A housing is needed for the back of a touch display, 256 x 424 x 12 mm. Datum: middle of the glass, x toward the user, y across, depth behind the glass.

The display has M3 threads in its back at (±105, ±185), and an M4 thread in each end face at x 110, 7 mm deep. Its sockets stand 10 mm out of its back, at x 80 to 108 and within y ±18. A metal bracket, fixed by M4 screws on a 75 mm square, carries it. The bracket reaches x ±47, and its cheeks y ±58 and 79 mm deep. Those four screws are tightened from behind, with your housing already in place.

Hinge shafts with 9.5 mm collars enter from both sides at x −4, 68 mm deep; 5 mm stop pins enter 13 mm nearer the glass, at x −5.4. The pins stand still while the screen tilts 10 degrees either way, and so move 2.3 mm to each side in the housing. The hinge posts start at y ±68. Cables leave at x 58, and a plug needs 24 mm. The housing carries only itself. Rooms and the display's heat can change its temperature by 30 degrees. 600 a year.

The bracket carries the display, so the housing can be a light ABS moulding with 2.5 mm walls. It is a tub, 262 x 430 mm and 19 mm deep, with a hump for the bracket. The hump is 133 mm wide, which clears the posts by 1.5 mm a side, and about 85 mm deep.

Plastic grows more than the display. At a corner screw, 213 mm from the middle, 30 degrees make 213 × 0.00008 × 30 = 0.5 mm. The four corner screws therefore pass through slots, 4.6 mm long, that point at the middle and allow 0.8 mm either way. Each lies in a 9 mm well that hides its head. One more screw in each end face pulls the sides in.

Four 9 mm holes in the hump let a driver reach the bracket's screws. Side holes of 10.5 mm clear the shafts and pins. The cable hole is drilled through the mould's sprue.

CAD program (CadQuery, mm):

```python
"""Screen back. The origin is the middle of the glass; depth behind it runs toward -z."""

import math
import cadquery as cq

WALL = 3  # only sets ROOT_R; the housing's own wall is SCREEN_WALL
ROOT_R = WALL / 4
TOP_TILT = 14
LEAD_D = 24
SCREEN_L, SCREEN_W, SCREEN_T, SCREEN_WALL, SCREEN_TILT = 262, 430, 19, 2.5, 20
DISPLAY_T, DISPLAY_SCREWS = 12, [(x, y) for x in (-105, 105) for y in (-185, 185)]
DISPLAY_SLOT, DISPLAY_WELL = 4.6, 9  # the slots point at the middle, so that the back may shrink and grow round the display
SCREEN_CORNER_R = 1  # at the foot of the stand
VESA = 75
SCREEN_DRAFT, EDGE_SCREW_AT = 1.5, (110, -7)  # a bright screw in each side of the screen: x, z
DRAFT = math.radians(SCREEN_DRAFT)
EDGE_SCREWS = [
    cq.Plane(
        origin=(EDGE_SCREW_AT[0], s * (SCREEN_W / 2 + EDGE_SCREW_AT[1] * math.tan(DRAFT)), EDGE_SCREW_AT[1]),
        xDir=(1, 0, 0),
        normal=(0, s * math.cos(DRAFT), -math.sin(DRAFT)),
    )
    for s in (-1, 1)
]
VESA_HOLES = [(x * VESA / 2, y * VESA / 2) for x in (-1, 1) for y in (-1, 1)]  # VESA 75, M4
HINGE_X = -4
HINGE_DROP = 68
HUMP_X0, HUMP_X1, HUMP_Y, HUMP_SIDE = -58, 126, 66.5, [(-70, -58), (-4, -90), (140, -50)]
STOP_R = 13
STOP_HOLE = 9.5
SCREEN_LEAD_X, VESA_WAY = 58, 9  # four holes in the stand let a driver reach the display's screws
STOP_AT = (HINGE_X - STOP_R * math.sin(math.radians(SCREEN_TILT - TOP_TILT)), STOP_R * math.cos(math.radians(SCREEN_TILT - TOP_TILT)) - HINGE_DROP)
CLEAR = {3: 3.4, 4: 4.5}
HOLE_DEPTH = 22


def rounded_rect(length, width, r):
    return cq.Sketch().rect(length, width).vertices().fillet(r)


def widening_peg(z, d, length, draft):
    """A round peg that runs down from z and widens by its draft on the way."""
    end_r = d / 2 + length * math.tan(math.radians(draft))
    return cq.Workplane(obj=cq.Solid.makeCone(d / 2, end_r, length, cq.Vector(0, 0, z), cq.Vector(0, 0, -1)))


def hump(wall=0):
    """The stand's housing on the back of the screen."""
    # A side-view outline, drawn across the housing
    side = cq.Workplane("XZ").polyline([*HUMP_SIDE, (HUMP_SIDE[-1][0], 10), (HUMP_SIDE[0][0], 10)]).close()
    if wall:
        side = side.offset2D(-wall, "intersection")
    side = side.extrude(300, both=True).edges("<Z").fillet(70 - wall)

    return (
        cq.Workplane("XY", origin=((HUMP_X0 + HUMP_X1) / 2, 0, SCREEN_WALL + 1 - SCREEN_T))
        .placeSketch(rounded_rect(HUMP_X1 - HUMP_X0 - 2 * wall, 2 * (HUMP_Y - wall), 18 - wall))
        .extrude(-80, taper=1.5)
        .intersect(side)
        # the outline of the belly, without the two lines across it
        .faces()
        .filter(lambda f: f.normalAt().z < -0.5)
        .edges()
        .filter(lambda e: not (abs(e.Center().y) < 1 and -50 < e.Center().x < 100))
        .fillet(7 - wall)
    )


def tub(wall):
    depth = SCREEN_T - wall
    foot = cq.selectors.BoxSelector((HUMP_X0, -HUMP_Y, -depth - 0.1), (HUMP_X1, HUMP_Y, -depth + 0.1))
    return (
        cq.Workplane("XY")
        .placeSketch(rounded_rect(SCREEN_L - 2 * wall, SCREEN_W - 2 * wall, 6 - wall))
        .extrude(-depth, taper=SCREEN_DRAFT)
        .faces("<Z")
        .edges()
        .fillet(3.5 - wall)
        .union(hump(wall))
        .edges(foot)
        .fillet(SCREEN_CORNER_R + wall)
    )


outer = tub(0)
room = tub(SCREEN_WALL)
well = widening_peg(-DISPLAY_T - SCREEN_WALL, DISPLAY_WELL, 6, 2).faces(">Z").edges().fillet(ROOT_R)
boss = widening_peg(-DISPLAY_T, DISPLAY_WELL + 4.5, 6, 2)
for x, y in DISPLAY_SCREWS:
    slot = (
        cq.Workplane("XY", origin=(x, y, -DISPLAY_T))
        .slot2D(DISPLAY_SLOT, CLEAR[3], math.degrees(math.atan2(y, x)))
        .extrude(-4)
    )
    outer = outer.cut(well.translate((x, y, 0))).cut(slot)
    room = room.cut(boss.translate((x, y, 0)))

# the roots of the bosses
room = (
    room.edges("%CIRCLE")
    .filter(lambda e: e.IsClosed() and e.Center().z < -DISPLAY_T - 1)
    .fillet(ROOT_R)
)

back = outer.cut(room)

# Drilled after moulding: the ways of the cables, the hinge shafts, the stop pins, the VESA screws and the edge screws
back = back.cut(
    cq.Workplane("XY", origin=(SCREEN_LEAD_X, 0, -SCREEN_T - 62)).circle(LEAD_D / 2).extrude(HOLE_DEPTH)
)
for s in (-1, 1):
    back = back.cut(
        cq.Workplane("XZ", origin=(0, s * (HUMP_Y + 2), 0))
        .pushPoints([(HINGE_X, -HINGE_DROP), STOP_AT])
        .circle((STOP_HOLE + 1) / 2)
        .extrude(s * HOLE_DEPTH)
    )
for place in EDGE_SCREWS:
    back = back.cut(cq.Workplane(place).workplane(offset=2).circle(CLEAR[4] / 2).extrude(-HOLE_DEPTH))
back = back.cut(
    cq.Workplane("XY", origin=(0, 0, -SCREEN_T - 65))
    .pushPoints(VESA_HOLES)
    .circle(VESA_WAY / 2)
    .extrude(HOLE_DEPTH)
)

result = back
```
